Background: a drone's motor stands on top of its speed controller's box. The part closes that box against rain and seats the motor. 1,200 a year.

Requirements, from the motor's axis (x outward) and the box's rim (z = 0):
- The box is 128 × 52 mm, from x = −83 to 45. Its 2 mm rim carries a 1 mm gasket, to be squeezed to 0.8. Screw bosses inside reach z = 0 and leave 33 mm between them.
- Four M4 screws at 48 × 42 mm pass from below into the motor. The motor has a centring boss, 30 mm across and 1.5 high.
- Two M3 screws at (−78, ±21) hold the lid to the box.
- Three live posts, 7 mm thick, rise through at x = −73, y = −10, 0 and 10.
- A cover over them is screwed on with M3 at (−66, ±21.5).
- Tall capacitors stand within 19 mm of x = 0.
- The motor lifts 190 N and twists with 7 N m.

The motor's screws clamp this lid hard against the box, so it must be metal and flat on both faces. I mill it from 6061 plate.

It is 3 mm thick where it stands on the bosses. Round the edge the underside is cut back by 0.8 mm. Metal meets metal under the motor, and the gasket is squeezed by exactly 0.2 mm, however tight the screws are.

The motor's boss sits in a recess 30.1 mm wide and 2 mm deep. It is blind: the last millimetre stays and keeps water out of the box.

A 1.5 mm lip below fits between the bosses with 0.15 mm a side and locates the lid while it is screwed down. It is interrupted for 38 mm over the capacitors.

The posts pass a slot of 30 × 10 mm, which leaves 1.5 mm of air round each. The cover's two screws find M3 threads through the full 3 mm.

The part in FreeCAD (millimetres):

```python
"""Controller lid. Here the box's rim lies at z = 42, and the motor stands at z = 45."""

import FreeCAD as App
import Part
from FreeCAD import Vector

CLEAR = {3: 3.4, 4: 4.5, 5: 5.5, 6: 6.6}  # clearance holes
SLIP = 0.1  # play of the motor's boss in its recess, and on each side between the underside's land and the gasket
CLAMP_TO = 45
LID_Z = 42
MOTOR_Z = 45
MOTOR_SCREWS = (48, 42)
BOX_FROM = -83
BOX_W = 52
BOX_WALL = 2
BOX_CORNER = 2
BOSS_W, POCKET_R = 9, 3.2
LID_SCREWS = [(BOX_FROM + 5, side * MOTOR_SCREWS[1] / 2) for side in (-1, 1)]
GASKET_FITTED = 0.8
HOOD_SCREWS = [(-66, side * 21.5) for side in (-1, 1)]
LIP_H, LIP_WALL, LIP_PLAY, LIP_BREAK = 1.5, 2, 0.3, 38  # the lip breaks off over the capacitors
PILOT_SEAT = 2  # blind, so that the lid is shut under the motor
PHASE_X = -73
TERMINAL_WINDOW = (30, 10)
BASE_PILOT = 30


def corners(size):
    return [(a * size[0] / 2, b * size[1] / 2) for a in (-1, 1) for b in (-1, 1)]


BOX_L, BOX_X = CLAMP_TO - BOX_FROM, (CLAMP_TO + BOX_FROM) / 2
BOSS_Y = (MOTOR_SCREWS[1] - BOSS_W) / 2
LIP_SIZE = (BOX_L - 2 * BOX_WALL - LIP_PLAY, 2 * BOSS_Y - LIP_PLAY)
LIP_INSIDE = (LIP_SIZE[0] - 2 * LIP_WALL, LIP_SIZE[1] - LIP_WALL)
GASKET_INSIDE = (BOX_L - 2 * BOX_WALL, BOX_W - 2 * BOX_WALL, BOX_CORNER / 2)
LID_LAND = (GASKET_INSIDE[0] - 2 * SLIP, GASKET_INSIDE[1] - 2 * SLIP, GASKET_INSIDE[2])


def rounded_box(length, width, radius, z, height):
    """A box about BOX_X, with its upright edges rounded."""
    box = Part.makeBox(length, width, height, Vector(BOX_X - length / 2, -width / 2, z))
    upright = [e for e in box.Edges if e.BoundBox.XLength + e.BoundBox.YLength < 0.01]
    return box.makeFillet(radius, upright)


def lid_lip():
    z = LID_Z - LIP_H
    lip = rounded_box(*LIP_SIZE, POCKET_R + LIP_WALL, z, LIP_H)
    inside = rounded_box(*LIP_INSIDE, POCKET_R, z, LIP_H)
    gap = Part.makeBox(LIP_BREAK, BOX_W, LIP_H, Vector(-LIP_BREAK / 2, -BOX_W / 2, z))
    return lip.cut(inside).cut(gap)


def terminal_window():
    r = TERMINAL_WINDOW[1] / 2
    end = TERMINAL_WINDOW[0] / 2
    y = end - r
    a = Vector(PHASE_X + r, -y, MOTOR_Z)
    b = Vector(PHASE_X + r, y, MOTOR_Z)
    c = Vector(PHASE_X - r, y, MOTOR_Z)
    d = Vector(PHASE_X - r, -y, MOTOR_Z)
    wire = Part.Wire([
        Part.LineSegment(a, b).toShape(),
        Part.Arc(b, Vector(PHASE_X, end, MOTOR_Z), c).toShape(),
        Part.LineSegment(c, d).toShape(),
        Part.Arc(d, Vector(PHASE_X, -end, MOTOR_Z), a).toShape(),
    ])
    return Part.Face(wire).extrude(Vector(0, 0, LID_Z - MOTOR_Z))


def hole(x, y, diameter):
    return Part.makeCylinder(diameter / 2, 2 * MOTOR_Z, Vector(x, y, 0))


rebate_z = LID_Z + GASKET_FITTED
lid = rounded_box(BOX_L, BOX_W, BOX_CORNER, rebate_z, MOTOR_Z - rebate_z)
# stands on the housing's bosses, and leaves a rebate for the gasket
lid = lid.fuse(rounded_box(*LID_LAND, LID_Z, GASKET_FITTED))
lid = lid.fuse(lid_lip()).removeSplitter()  # locates the lid

lid = lid.cut(terminal_window())
lid = lid.cut(Part.makeCylinder((BASE_PILOT + SLIP) / 2, PILOT_SEAT, Vector(0, 0, MOTOR_Z - PILOT_SEAT)))
for x, y in corners(MOTOR_SCREWS):
    lid = lid.cut(hole(x, y, CLEAR[4]))
for x, y in LID_SCREWS:
    lid = lid.cut(hole(x, y, CLEAR[3]))
for x, y in HOOD_SCREWS:
    lid = lid.cut(hole(x, y, 3))  # M3

result = lid
Part.show(result)
```
